- Carries a round workpiece, 30 mm across and up to 0.15 kg, into a rack and out again. It has no drive of its own.
- Datum: the middle of a guided cylinder's 30 x 30 mm front plate, y forward, z up. The plate has M3 threads, 6 mm deep, at x = ±8, z = 0.
- The workpiece's centre is at y = 34, and its support is about 25 mm up. It may arrive 2 mm off.
- The fork passes vertically between two rack fingers 24 mm apart. Their ends are at y = 61 with the cylinder in and y = 11 with it out.
- It also holds a light sensor, 12 wide, 17 long and 28 high, that looks forward over the support. The sensor's 3.2 mm cross hole is 8 mm from its rear and 6 mm below its top.
- Worst load: 120 N up or down at the workpiece's centre.
- 30 a year.

The 24 mm gap gives a tongue 20 mm wide, 2 mm clear on each side. Its lower edges are bevelled 2.5 mm, so it steers itself in as it sinks. It ends at y = 54, short of the fingers when drawn in. A seat 31 mm wide at the bottom, 34 at the mouth and 2 deep centres the workpiece.

A tower 10 mm thick stands on the front plate and stays behind the fingers' ends with the cylinder out. Two M3 heads sink into it, and a slot 12.4 mm wide at its top holds the sensor on one cross screw.

At 120 N the bevelled 8 mm tongue alone sees 120 x 24 / 190 = 15 MPa. I print it solid in PETG, standing on the tower's rear face, so the tongue grows upward without support. The layers then lie across the tongue and bending pulls them apart. A rib below and a 10 mm radius at the root keep the stress there low.

The part in CadQuery (millimetres):

```python
"""Fork."""

import math

import cadquery as cq

SIDES = (-1, 1)
CLEARANCE = {3: 3.4, 4: 4.5, 5: 5.5, 6: 6.6, 8: 9.0}
PROFILE = 30
POST_Y = 113
RACK_BACK = POST_Y + PROFILE / 2
SEAT_D, SEAT_MOUTH, SEAT_DEPTH, SEAT_OUT = 31, 34, 2, 25  # centres a workpiece 30 across that arrives 2 off
Z_CAP_L = 8
Z_BARREL_L = 50
Z_STROKE = 50
Z_BUSH_L = 3
Z_HEAD_T = 6
Z_LENGTH = 2 * Z_CAP_L + Z_BARREL_L
Z_REAR = -56
FORK_Y = Z_REAR + Z_LENGTH + Z_BUSH_L + Z_HEAD_T
TOWER_W, TOWER_T, TOWER_LOW, TOWER_TOP, TOWER_BEVEL = 25, 10, -8, 53, 3
TONGUE_W, TONGUE_L, TONGUE_T, TONGUE_TOP = 20, 54, 8, 25
FORK_RIB_W, FORK_RIB_L, EYE_PLAY = 8, 46, 0.2
TONGUE_BLEND = 10
TONGUE_LEAD = 2.5  # its lower edges steer it between the fingers as it sinks
FORK_SEAT_Y = RACK_BACK - SEAT_OUT - Z_STROKE - FORK_Y
FORK_SCREW_X, FORK_CLAMP, FORK_BORE_D = 8, 7, 6
EYE_W = 12
EYE_Z = 26
EYE_SCREW = (6, 48)


def mirrored(half):
    """A closed outline from its right half."""
    return half + [(-x, y) for x, y in reversed(half)]


under = TONGUE_TOP - TONGUE_T
tower = (
    cq.Workplane("YZ")
    .polyline([(0, TOWER_LOW), (TOWER_T, TOWER_LOW), (TOWER_T, TOWER_TOP), (TOWER_BEVEL, TOWER_TOP), (0, TOWER_TOP - TOWER_BEVEL)])
    .close()
    .extrude(TOWER_W / 2, both=True)
)
tongue = (
    cq.Workplane("XZ", origin=(0, TOWER_T, 0))
    .polyline(mirrored([(TONGUE_W / 2 - TONGUE_LEAD, under), (TONGUE_W / 2, under + TONGUE_LEAD), (TONGUE_W / 2, TONGUE_TOP)]))
    .close()
    .extrude(-(TONGUE_L - TOWER_T))
)
mid = TONGUE_BLEND * math.sqrt(0.5)
blend = (
    cq.Workplane("YZ")
    .moveTo(TOWER_T, under - TONGUE_BLEND)
    .lineTo(TOWER_T, under)
    .lineTo(TOWER_T + TONGUE_BLEND, under)
    .threePointArc(
        (TOWER_T + TONGUE_BLEND - mid, under - TONGUE_BLEND + mid),
        (TOWER_T, under - TONGUE_BLEND),
    )
    .close()
    .extrude(TONGUE_W / 2 - TONGUE_LEAD, both=True)
)
rib = (
    cq.Workplane("YZ")
    .polyline([(TOWER_T, TOWER_LOW), (FORK_RIB_L, under), (TOWER_T, under)])
    .close()
    .extrude(FORK_RIB_W / 2, both=True)
)
seat = cq.Workplane(
    obj=cq.Solid.makeCone(SEAT_D / 2, SEAT_MOUTH / 2, SEAT_DEPTH, pnt=cq.Vector(0, FORK_SEAT_Y, TONGUE_TOP - SEAT_DEPTH))
)
eye_slot = cq.Workplane("XY", origin=(0, 0, EYE_Z)).box(
    EYE_W + 2 * EYE_PLAY, TOWER_T, TOWER_TOP - EYE_Z, centered=(True, False, False)
)
eye_screw = cq.Workplane("YZ").moveTo(*EYE_SCREW).circle(CLEARANCE[3] / 2).extrude(TOWER_W / 2, both=True)
screws = [(s * FORK_SCREW_X, 0) for s in SIDES]
screw_holes = cq.Workplane("XZ").pushPoints(screws).circle(CLEARANCE[3] / 2).extrude(-TOWER_T)
screw_bores = (
    cq.Workplane("XZ", origin=(0, FORK_CLAMP, 0))
    .pushPoints(screws)
    .circle(FORK_BORE_D / 2)
    .extrude(-TOWER_T)
)

result = (
    tower.union(tongue)
    .union(blend)
    .union(rib)
    .cut(seat)
    .cut(eye_slot)
    .cut(eye_screw)
    .cut(screw_holes)
    .cut(screw_bores)
)
```
